Design the leg of a spring divider; two face each other, so we need 16,000 a year. Datum: pivot axis, with the tool's centre line as x, upward positive.

- The point is at x = -200 mm, on the centre line when closed, touching its twin. It scribes steel up to 250 HB.
- The leg rocks 35.6° outward on a 5 mm round waist at the pivot, in a groove 2.93 mm wide between 11 mm flanges.
- A spring hook 1.3 mm thick presses inward with up to 158 N, centred at x = 1.70, y = 6.38 mm. Closed, it slopes 68° to the centre line; as the leg swings and the spring relaxes, it rocks to about 112° relative to the leg. Ears 3.05 mm apart straddle the leg there.
- A post with a 3.4 mm shank swivels at x = -35.5, y = 5 mm, with 3.0 mm between its shoulders.
- With the leg swung 30°, the point takes 10 N along the tool.

The pair may weigh 75 g. Oily workshop.

The groove, the ears and the post's shoulders all limit thickness, so I grind 3 mm C45 strip to 2.9 mm. The outline is blanked. Hole, seat, notch and tip are then milled in one set-up, which keeps the tip true to the seat. Only the point is hardened.

The pivot seat is a V made from a 5 mm square, turned 60° so that both flats bear on the waist through the whole swing. The notch's flanks stand at 66° and 112°, to suit the hook's 68° to 112°, and the 0.85 mm root radius leaves 0.2 mm on each side of it. About 3 mm of metal remains between notch and seat.

The 3.5 mm post hole has at least 2.5 mm of metal beside it. The inner edge starts 0.8 mm off the centre line at the pivot and reaches it at the point, so only the points touch. Above the pivot a 36° bevel clears the twin at full swing. The outer edge tapers from about x = -90 mm to a point ground over its last 5.5 mm.

CAD program (FreeCAD, mm):

```python
"""Leg. Flat leg with seat, horn, notch, post hole and a point of three facets; turned over, it is the other leg."""

import FreeCAD as App
import Part
from FreeCAD import Vector
from math import atan2, cos, radians, sin, sqrt, tan

LEG_L = 200
LEG_T = 2.9  # 3 mm strip, ground on both faces
LEG_BACK = 9.5  # centre line to outer edge
LEG_GAP = 0.8  # centre line to inner edge at the pivot; the points touch
TAPER_AT, TAPER_BLEND = 90, 300
POINT_L, POINT_W = 5.5, 2  # length of the ground facets, and width where they start
HORN_ANGLE, HORN_R = 36, 0.5
HORN_RISE = 0.4  # of the bevel at the pivot, so that the horns clear each other fully open
SEAT_ANGLE, SEAT_R = 60, 1.6  # square V seat, turned so that both flanks bear on the spool at every span
NOTCH_FLANK, NOTCH_OPEN = 66, 112  # the notch's flanks to the centre line: on the horn's side, and on the point's
NOTCH_R, LIP_R = 0.85, 4  # its root, which holds both corners of the bow's hook, and its lip
POST_X, POST_Y = -35.5, 5
POST_HOLE = 3.5
WAIST_D = 5
BOW_D, BOW_T = 26, 1.3
BOW_X = 11.8
CURL = 119
HOOK_AT, HOOK_R, HOOK_ANGLE, HOOK_L = 1.3, 6, 39, 1.4  # flat, bend and tip of the tongue between the ears, along its middle


def polar(length, angle):
    return Vector(length * cos(radians(angle)), length * sin(radians(angle)), 0)


BOW_R = (BOW_D - BOW_T) / 2
HOOK_CENTRE = polar(BOW_R - HOOK_R, CURL) + polar(HOOK_AT, CURL + 90)
HOOK_SINK = sqrt(NOTCH_R**2 - (BOW_T / 2) ** 2)  # of the hook's tip, past the centre of the notch's root
NOTCH = (
    Vector(BOW_X, 0, 0)
    + HOOK_CENTRE
    + polar(HOOK_R, CURL + HOOK_ANGLE)
    + polar(HOOK_L - HOOK_SINK, CURL + HOOK_ANGLE + 90)
)
HORN_X = (LEG_BACK - HORN_RISE) / tan(radians(HORN_ANGLE))


def plate(wire):
    """Solid of the leg's thickness, centred on the XY plane."""
    return Part.Face(wire).extrude(Vector(0, 0, LEG_T)).translated(Vector(0, 0, -LEG_T / 2))


def uprights(part):
    """Edges across the thickness: the only ones with their middle on the XY plane."""
    return [edge for edge in part.Edges if abs(edge.CenterOfMass.z) < 1e-6]


def near(part, x, y):
    return min(uprights(part), key=lambda edge: edge.CenterOfMass.distanceToPoint(Vector(x, y, 0)))


horn = Vector(HORN_X, LEG_BACK, 0)
taper = atan2(LEG_BACK - POINT_W, LEG_L - POINT_L - TAPER_AT)
blend = TAPER_BLEND * tan(taper / 2)  # from the taper's corner to either end of its arc
arc_start = Vector(blend - TAPER_AT, LEG_BACK, 0)
arc_middle = arc_start - Vector(TAPER_BLEND * sin(taper / 2), TAPER_BLEND * (1 - cos(taper / 2)), 0)
arc_end = Vector(-TAPER_AT - blend * cos(taper), LEG_BACK - blend * sin(taper), 0)
outline = Part.makePolygon([
    arc_end,
    Vector(POINT_L - LEG_L, POINT_W, 0),
    Vector(-LEG_L, 0, 0),
    Vector(0, LEG_GAP, 0),
    Vector(0, HORN_RISE, 0),
    horn,
    arc_start,
])
arc = Part.Arc(arc_start, arc_middle, arc_end).toShape()
leg = plate(Part.Wire(outline.Edges + [arc]))
leg = leg.makeFillet(HORN_R, [near(leg, horn.x, horn.y)])

seat = Part.makeBox(WAIST_D, WAIST_D, LEG_T, Vector(-WAIST_D / 2, -WAIST_D / 2, -LEG_T / 2))
seat = seat.makeFillet(SEAT_R, uprights(seat))
seat = seat.rotated(Vector(0, 0, 0), Vector(0, 0, 1), SEAT_ANGLE)
leg = leg.cut(seat)

# The steep flank holds the bow's hook at every span; the open one gives it room to rock.
half = (NOTCH_OPEN - NOTCH_FLANK) / 2
root = NOTCH - polar(NOTCH_R / sin(radians(half)), NOTCH_FLANK + half)
notch = plate(
    Part.makePolygon([root, root + polar(LEG_BACK, NOTCH_FLANK), root + polar(LEG_BACK, NOTCH_OPEN), root])
)
notch = notch.makeFillet(NOTCH_R, [near(notch, root.x, root.y)])
leg = leg.cut(notch)
leg = leg.makeFillet(LIP_R, [near(leg, NOTCH.x + NOTCH_R, LEG_BACK)])

leg = leg.cut(Part.makeCylinder(POST_HOLE / 2, LEG_T, Vector(POST_X, POST_Y, -LEG_T / 2)))

facet = Part.Face(
    Part.makePolygon([
        Vector(-LEG_L, -LEG_BACK, 0),
        Vector(2 * POINT_L - LEG_L, -LEG_BACK, LEG_T),
        Vector(-LEG_L, -LEG_BACK, LEG_T),
        Vector(-LEG_L, -LEG_BACK, 0),
    ])
).extrude(Vector(0, 2 * LEG_BACK, 0))
leg = leg.cut(facet).cut(facet.mirror(Vector(0, 0, 0), Vector(0, 0, 1)))

result = leg
Part.show(result)
```
